- One of two feet that fix a sliding-table air cylinder to a machine; its load is 400 N in any direction.
- Datum: the middle of the plate's top face, y across the cylinder.
- Cylinder: a flat base 43 wide rests on top. Two clamp bars, 4 thick, hold it down with M5 countersunk screws, 10 long, at x ±15, y ±33.
- Machine: bolts at x 0, y ±31.75, either M8 from below or ISO 4762 M6 from above (head 10 across, 6 high). The clamp bars leave 11 mm holes for those heads.
- A carriage passes 4.8 above the top face; nothing may touch it.
- Room: 55 along, 88 across, 10 thick.
- Indoor machine use, some damp. 4,000 a year.

A flat block with holes needs no tooling: it is sawn from bright S235 flat bar, drilled, tapped, milled to length and zinc plated against damp. It measures 50 × 78.5 × 8 mm.

The awkward part is taking two kinds of bolt at the same place. An M8 thread does both, since its 6.8 mm core lets an M6 screw drop through from above. The M6 head is 6 mm high and the carriage passes at 4.8, so the hole is counterbored 11 mm wide and 2 deep. The head then ends 4 mm above the plate, level with the clamp bars and 0.8 mm below the carriage. Six millimetres of plate remain under it, which is also the length of thread for the M8.

The four M5 threads go right through, so the clamp screws have all the depth they can use. The width leaves 2 mm of steel outside each counterbore.

The part in build123d (millimetres):

```python
"""Mounting plate."""

from build123d import *

PLATE_T = 8
PLATE_L, PLATE_W = 50, 78.5
PLATE_HOLE_Y, CLAMP_SCREW_X = 63.5 / 2, 15
CLAMP_SCREW_Y = 33  # the cylinder has a guide rod above each side, out to y 27; screw heads up to 11.2 across pass it on a straight driver
BOLT_ROOM_D, BOLT_SUNK = 11, 2  # an ISO 4762 M6 head ends flush with the clamp, 0.8 below the passing carriage
MAX_Z = (Align.CENTER, Align.CENTER, Align.MAX)

with BuildPart() as plate:
    Box(PLATE_L, PLATE_W, PLATE_T, align=MAX_Z)
    with GridLocations(2 * CLAMP_SCREW_X, 2 * CLAMP_SCREW_Y, 2, 2):
        Hole(5 / 2)
    with GridLocations(0, 2 * PLATE_HOLE_Y, 1, 2):  # takes M8 from below, or passes M6 from above
        CounterBoreHole(8 / 2, BOLT_ROOM_D / 2, BOLT_SUNK)

result = plate.part
```
